The plastic front of a hospital robot must hang on the cabinet's front wall and come off without tools at these four points.
- The wall is 3.04 mm aluminium, painted after cutting, with keyholes: a 14.5 mm eye, and below it a slot 8.4 mm wide. The front is offered up through the eyes and drops 14 mm.
- On the front sits a plastic boss with an M5 threaded insert. Its end touches the wall's outer face.
- Once dropped, the front must stay drawn against the wall, because a foam seal pushes it away.
- The front weighs about 10 kg. Someone may lean on it with 300 N, and one point may have to take that alone.
- It is lifted off at each service.
- 200 a year.

A headed button is needed: a neck that slides in the slot, and a head that passes the eye but not the slot. The neck is 8 mm across, 0.4 less than the slot. The head is 13.5 mm, 1 mm less than the eye.

The neck is 3.3 mm long, 0.26 mm more than the bare wall is thick. From there a 30° cone leads out to the head. As the front drops, the slot's edges ride on the cone and draw it in. The slot's sides meet the cone 3.42 mm from the boss. Its foot, on which the neck comes to rest, meets it right at the neck's end, at 3.3 mm.

A neck of only 3.04 mm would meet the foot at 3.04 mm, with no play on a bare wall. That is too little. With paint of about 0.06 mm on each face and a sheet 0.1 mm over size, the wall is 3.26 mm thick: such a neck is 0.22 mm too short, and the front jams on the cone. With 3.3 mm the play at the foot is 0.04 mm on that wall, and 0.24 mm on a painted sheet 0.1 mm under size. The foam takes it up.

A 5.5 mm bore takes an M5 screw into the boss, so a worn bobbin can be changed. With the push and the whole weight, 400 N, on one neck, the wall sees 400 / (8 × 3.04) = 16 MPa.

It slides in its keyhole at each service, so I turn it from 303 stainless, with no coating to wear off. It is 7 mm long in all.

The part in build123d (millimetres):

```python
"""Shell bobbin. Screwed to a block, it drops into a keyhole of the bulkhead; its cone draws the shell onto the gasket."""

import math
from build123d import *

BOBBIN_NECK_L = 3.3  # the wall is up to 3.26 thick: 3.04 sheet, 0.1 over size, and 0.06 of paint on each face
CLEAR = {3: 3.4, 4: 4.5, 5: 5.5, 6: 6.6, 8: 9}  # clearance holes, ISO 273 medium
BOBBIN_NECK = 8
BOBBIN_HEAD = 13.5
BOBBIN_L = 7


def tan(angle):
    return math.tan(math.radians(angle))


def outline(points, plane=Plane.XY):
    """A polygon of (x, y) or (x, y, corner radius)."""
    with BuildSketch() as sketch:
        turn = sum(a[0] * b[1] - a[1] * b[0] for a, b in zip(points, [*points[1:], points[0]]))
        Polygon(*[p[:2] for p in (points if turn > 0 else points[::-1])], align=None)
        for x, y, radius in (p for p in points if len(p) > 2):
            fillet(sketch.vertices().sort_by_distance((x, y, 0))[0], radius)
    return plane * sketch.sketch


def turn(profile, mode=Mode.ADD):
    """Revolves (r, z) or (r, z, corner radius) about z."""
    revolve(outline(profile, Plane.XZ), Axis.Z, mode=mode)


neck, head, bore = BOBBIN_NECK / 2, BOBBIN_HEAD / 2, CLEAR[5] / 2
with BuildPart() as bobbin:
    turn([(bore, 0), (neck, 0), (neck, BOBBIN_NECK_L), (head, BOBBIN_NECK_L + (head - neck) * tan(30)), (head, BOBBIN_L), (bore, BOBBIN_L)])

result = bobbin.part
```
